- Turns a servo motor's power leads from the top of its housing to a plug that points forward, parallel to the shaft.
- Datum: centre of the elbow's seat on the housing; x forward, z up.
- Seat: 42 mm square, M3 threads on a 31.75 mm square. The lead opening, 24 mm across and 16 mm along x, is centred at x = 3. An M4 earth terminal stands at x = -11.
- Receptacle: flange 41 mm square, M3 screws on a 31.75 mm square. Its back shell is 30 mm in diameter and its insulating insert reaches 10 mm behind the flange.
- Four 3.6 mm leads and four thin ones bend inside.
- The plug's coupling nut, 41 mm in diameter, must turn clear of the housing.
- Height limit: 73 mm above the seat.
- Both joints take flat gaskets, 1 mm thick and squeezed to 0.85 mm; IP65, housing at up to 115 C. It must conduct to earth: toothed washers under the heads of all eight screws bite through the paint and bond receptacle, elbow and housing.
- Yearly need: 3,000.

The elbow must conduct, stay tight at 115 C and enclose an angled room, so I die-cast it in A380. The room draws out through the base, the mouth through the front, and two niches through the sides. That takes three slides.

The receptacle's axis lies 34 mm above the elbow's base, and so 34.85 mm above the seat with the gasket between, which leaves about 14 mm under the coupling nut. Its face stands 27 mm forward of the datum. The whole elbow is 54.5 mm high.

The room is 34 mm square at the base, less its corners, and gives the leads space to bend. Between the niches it narrows to 21 mm. Its walls are about 3 mm, but thin to 1.7 mm beside the niches, which a die casting this small still fills. The mouth is 32 mm wide for the back shell.

The base screws need access from outside. The rear two stand in scalloped corners. The front two lie under the body, behind the receptacle's face, so each gets a niche that a ball-end driver enters at 20 degrees.

Both joint faces are milled flat for the gaskets. These insulate, so the earth path runs through the screws and their toothed washers. The receptacle's upper two threads are blind, and the lower two end in the niches, outside the sealed room.

The part in CadQuery (millimetres):

```python
"""Power elbow. Origin in the middle of its base, which the squeezed gasket holds 0.85 above the seat."""

import math
import cadquery as cq

STOCK = 0.6                     # machining stock on the die castings
PITCH = {2.5: 0.45, 3: 0.5, 4: 0.7, 5: 0.8, 8: 1.25, 10: 1.5}
TAP_DRILL = {2.5: 2.05, 3: 2.5, 4: 3.3, 5: 4.2, 8: 6.8, 10: 8.5}
CLEARANCE = {2.5: 2.9, 3: 3.4, 4: 4.5, 5: 5.5, 8: 9}
MS_FLANGE, MS_HOLES = 41, 31.75  # MIL-C-5015 shell 22, at both faces of the elbow
ELBOW_W, ELBOW_H, ELBOW_BASE_T, ELBOW_FRONT, ELBOW_PAD_X, ELBOW_AXIS_H = 40, 53, 6.5, 27, 20, 34
ELBOW_PAD_BACK, ELBOW_NICHE, ELBOW_NICHE_TOP, ELBOW_SCALLOP_R, ELBOW_EDGE = 18.6, (11, 12), 29, 4, 2.5
RECEPTACLE_THREAD = 8
ELBOW_MOUTH = 32


def drill_depth(d, thread):
    return thread + 2.5 * PITCH[d]


def tapped_hole(d, thread):
    """A blind tapped hole along -Z with its drill point."""
    core, depth = TAP_DRILL[d] / 2, drill_depth(d, thread)
    return (
        cq.Workplane("XZ")
        .polyline([(0, 1), (d / 2, 1), (d / 2, -thread), (core, -thread), (core, -depth),
                   (0, -depth - core * math.tan(math.radians(20)))])
        .close()
        .revolve(360, (0, 0, 0), (0, 1, 0))
    )


ELBOW_FACE = cq.Plane(origin=(ELBOW_FRONT, 0, ELBOW_AXIS_H), xDir=(0, 1, 0), normal=(1, 0, 0))


def elbow_niche(side):
    """The niche for a front base screw, which a straight ball-end driver reaches at 20 degrees; a slide draws it out sideways."""
    back, inside = ELBOW_NICHE
    pad_bottom = ELBOW_AXIS_H - MS_FLANGE / 2 - 0.1
    sections = []
    for y, grow in ((inside, 0), (MS_FLANGE / 2 + 1, 0.4)):
        front, top = ELBOW_PAD_X - 0.4 + grow, ELBOW_NICHE_TOP + grow
        sections.append(
            cq.Workplane("XZ", origin=(0, side * y, 0))
            .moveTo(back - grow, ELBOW_BASE_T)
            .lineTo(ELBOW_PAD_X + 1, ELBOW_BASE_T)
            .lineTo(ELBOW_PAD_X + 1, pad_bottom)
            .lineTo(front, pad_bottom)
            .lineTo(front, top - 2)
            .tangentArcPoint((-2, 2))
            .lineTo(back - grow + 2, top)
            .tangentArcPoint((-2, -2))
            .close()
            .val()
        )
    return cq.Workplane(obj=cq.Solid.makeLoft(sections, True))


def elbow_mouth():
    """The opening behind the receptacle, which steps in past the niches; a slide draws it out to the front."""
    inward = cq.Plane(origin=(ELBOW_FRONT + STOCK, 0, ELBOW_AXIS_H), xDir=(0, -1, 0), normal=(-1, 0, 0))
    upper = ELBOW_MOUTH / 2 + 2.2
    mouth = cq.Workplane(inward)
    for depth, below_niches in ((5, ELBOW_MOUTH), (20, 18)):
        opening = (
            cq.Sketch()
            .rect(below_niches, ELBOW_MOUTH)
            .push([(0, (ELBOW_MOUTH - upper) / 2)])
            .rect(ELBOW_MOUTH, upper)
            .reset()
            .rarray(MS_HOLES, MS_HOLES, 2, 2)
            .circle(3.3, mode="s")
            .reset()
            .clean()
            .vertices()
            .fillet(2)
            .reset()
        )
        mouth = mouth.union(cq.Workplane(inward).placeSketch(opening).extrude(depth, taper=2.5))
    return mouth


def elbow_room():
    """The room for the leads, open to the base."""
    wall = ELBOW_W / 2 - 3
    plan = (
        cq.Sketch()
        .rect(2 * wall, 2 * wall)
        .push([(-MS_HOLES / 2, MS_HOLES / 2), (-MS_HOLES / 2, -MS_HOLES / 2)])
        .circle(ELBOW_SCALLOP_R + 2.7, mode="s")
        .reset()
        .push([(ELBOW_PAD_X, ELBOW_W / 2), (ELBOW_PAD_X, -ELBOW_W / 2)])
        .rect(2 * (ELBOW_PAD_X - ELBOW_NICHE[0] + 1.8), ELBOW_W - 2 * ELBOW_NICHE[1] + 3, mode="s")
        .reset()
        .clean()
        .vertices()
        .fillet(2)
        .reset()
    )
    return (
        cq.Workplane("XY", origin=(0, 0, -STOCK))
        .placeSketch(plan)
        .extrude(ELBOW_H - 3 + STOCK, taper=1.5)
        .faces(">Z")
        .edges()
        .fillet(0.6)
    )


def elbow_casting():
    """Origin in the middle of its base; X points to the receptacle."""
    pad_bottom = ELBOW_AXIS_H - MS_FLANGE / 2
    scallop = 20 + 2 * ELBOW_SCALLOP_R
    plan = (
        cq.Sketch()
        .rect(ELBOW_W, ELBOW_W)
        .push([(-MS_HOLES / 2 - 10, MS_HOLES / 2 + 10), (-MS_HOLES / 2 - 10, -MS_HOLES / 2 - 10)])
        .rect(scallop, scallop, mode="s")
        .reset()
        .clean()
        .vertices("not (<X or >X or <Y or >Y)")
        .fillet(ELBOW_SCALLOP_R - 0.5)
        .reset()
        .vertices("(<X or <Y or >Y) and (not >X)")
        .fillet(ELBOW_EDGE + 0.8)
        .reset()
    )
    body = (
        cq.Workplane("XY", origin=(0, 0, ELBOW_BASE_T))
        .placeSketch(plan)
        .extrude(ELBOW_H - ELBOW_BASE_T, taper=0.8)
        .faces(">Z")
        .edges("not >X")
        .fillet(ELBOW_EDGE)
    )
    base = (
        cq.Workplane("XY", origin=(0, 0, -STOCK))
        .placeSketch(cq.Sketch().rect(MS_FLANGE, MS_FLANGE).vertices().fillet(3.5).reset())
        .extrude(ELBOW_BASE_T + STOCK, taper=2)
    )
    pad = (
        cq.Workplane("XY", origin=(ELBOW_PAD_BACK + 6, 0, pad_bottom))
        .rect(12, MS_FLANGE + 0.6)
        .extrude(MS_FLANGE, taper=0.8)
        .faces(">Z")
        .edges("|X")
        .fillet(ELBOW_EDGE)
    )
    beyond = (
        cq.Workplane(ELBOW_FACE)
        .workplane(offset=STOCK)
        .rect(2 * MS_FLANGE, 2 * MS_FLANGE)
        .extrude(MS_FLANGE)
    )
    return (
        body.union(base)
        .union(pad)
        .cut(beyond)
        .cut(elbow_room())
        .cut(elbow_mouth())
        .cut(elbow_niche(1))
        .cut(elbow_niche(-1))
    )


machined = cq.Workplane("XY", origin=(ELBOW_FRONT - 50, 0, 0)).box(100, 100, 100, centered=(True, True, False))
base_holes = (
    cq.Workplane("XY")
    .rarray(MS_HOLES, MS_HOLES, 2, 2)
    .circle(CLEARANCE[3] / 2)
    .extrude(ELBOW_BASE_T + 0.5)
)
thread = tapped_hole(3, RECEPTACLE_THREAD).val()
receptacle_holes = (
    cq.Workplane(ELBOW_FACE)
    .rarray(MS_HOLES, MS_HOLES, 2, 2)
    .eachpoint(lambda loc: thread.moved(loc), useLocalCoordinates=True)
)

elbow = elbow_casting().intersect(machined).cut(base_holes).cut(receptacle_holes)

result = elbow
```
